A slider's body has a 15 mm slot along its top, and a thin lid must keep dust out of it. Magnetic strips on both sides of the slot, 10.7 mm from the centre line, hold the lid down in a recess 25 mm wide.

Measured from the table's middle, guides lift it by 7 mm at ±27 mm, and it must lie flat again 33 mm further out, on bends of 40 mm radius. This wave travels with the table, 450 mm each way, for the machine's life. At both ends the lid is clamped by plates 7 mm long, each with two M2 screws 17 mm apart; the screw rows are 587 mm apart in a straight line. It should be drawn flat before the clamps bite.

Dry, dusty air; 6,000 a year.

The lid must be magnetic, must not rust, and must bend without end. Hard-rolled 301 does all three, since the cold rolling makes it magnetic.

Thickness settles the life. At 0.1 mm and a 40 mm radius the bending stress is 193,000 × 0.1 / 80 = 241 MPa. Twice the thickness would double it. The band lies flat when free, and the wave is purely elastic.

It is 24 mm wide, which covers the slot by 4.5 mm on each side and leaves 0.5 mm in the recess. The strip is bought slit to width with rounded edges, so the tool only punches the holes and crops the ends.

The wave takes up 2 mm, so the flat length is 596 mm. The holes are 4.5 mm for M2 screws, which leaves room to pull the band straight before clamping.

CAD program (FreeCAD, mm):

```python
"""Seal band. Flat spring strip, rolled hard and so magnetic; the wave that the table lifts in it is elastic, and travels with the table."""

import FreeCAD as App
import Part
from FreeCAD import Vector
from math import cos, radians, sin

BODY_Y = 10
BODY_L = 580
BODY_END = BODY_Y + BODY_L
TABLE_Y = 528
BAND_W, BAND_T = 24, 0.1
BAND_RISE, BAND_CREST, BAND_R, BAND_SLOPE = 7, 27, 40, 23  # 240 MPa in the bends, under half of what the strip endures
STOPPER_L = 7
STOPPER_X = 8.5
STOPPER_YS = (BODY_Y - STOPPER_L / 2, BODY_END + STOPPER_L / 2)
BAND_HOLE_D = 4.5  # wide, so that the band is drawn flat before the stoppers clamp it


def mirrored(half):
    """All bends of the wave from those of its +y half."""
    return [*half, *([Vector(p.x, -p.y, p.z) for p in reversed(bend)] for bend in reversed(half))]


def bend(y, z, r, angles):
    """Three points of an arc about (y, z), at angles in degrees."""
    return [Vector(-BAND_W / 2, y + r * cos(radians(a)), z + r * sin(radians(a))) for a in angles]


def band_ramp():
    """Length of the straight between the band's two bends, and the run of the whole ramp."""
    a = radians(BAND_SLOPE)
    straight = (BAND_RISE - 2 * BAND_R * (1 - cos(a))) / sin(a)
    return straight, 2 * BAND_R * sin(a) + straight * cos(a)


half = BAND_T / 2
foot = BAND_CREST + band_ramp()[1]
edges, starts, ends = [], [], []
for t in (-half, half):
    wave = [
        bend(foot, half + BAND_R, BAND_R - t, (-90, -90 - BAND_SLOPE / 2, -90 - BAND_SLOPE)),
        bend(BAND_CREST, half + BAND_RISE - BAND_R, BAND_R + t, (90 - BAND_SLOPE, 90 - BAND_SLOPE / 2, 90)),
    ]
    point = Vector(-BAND_W / 2, BODY_END + STOPPER_L - TABLE_Y, half + t)
    starts.append(point)
    for first, middle, last in mirrored(wave):
        edges.append(Part.LineSegment(point, first).toShape())
        edges.append(Part.Arc(first, middle, last).toShape())
        point = last
    ends.append(Vector(-BAND_W / 2, BODY_Y - STOPPER_L - TABLE_Y, half + t))
    edges.append(Part.LineSegment(point, ends[-1]).toShape())
edges += [Part.LineSegment(*starts).toShape(), Part.LineSegment(*ends).toShape()]

profile = Part.Face(Part.Wire(Part.sortEdges(edges)[0]))
band = profile.extrude(Vector(BAND_W, 0, 0))
for y in STOPPER_YS:
    for s in (1, -1):
        band = band.cut(Part.makeCylinder(BAND_HOLE_D / 2, 3 * BAND_T, Vector(s * STOPPER_X, y - TABLE_Y, -BAND_T)))

result = band
Part.show(result)
```
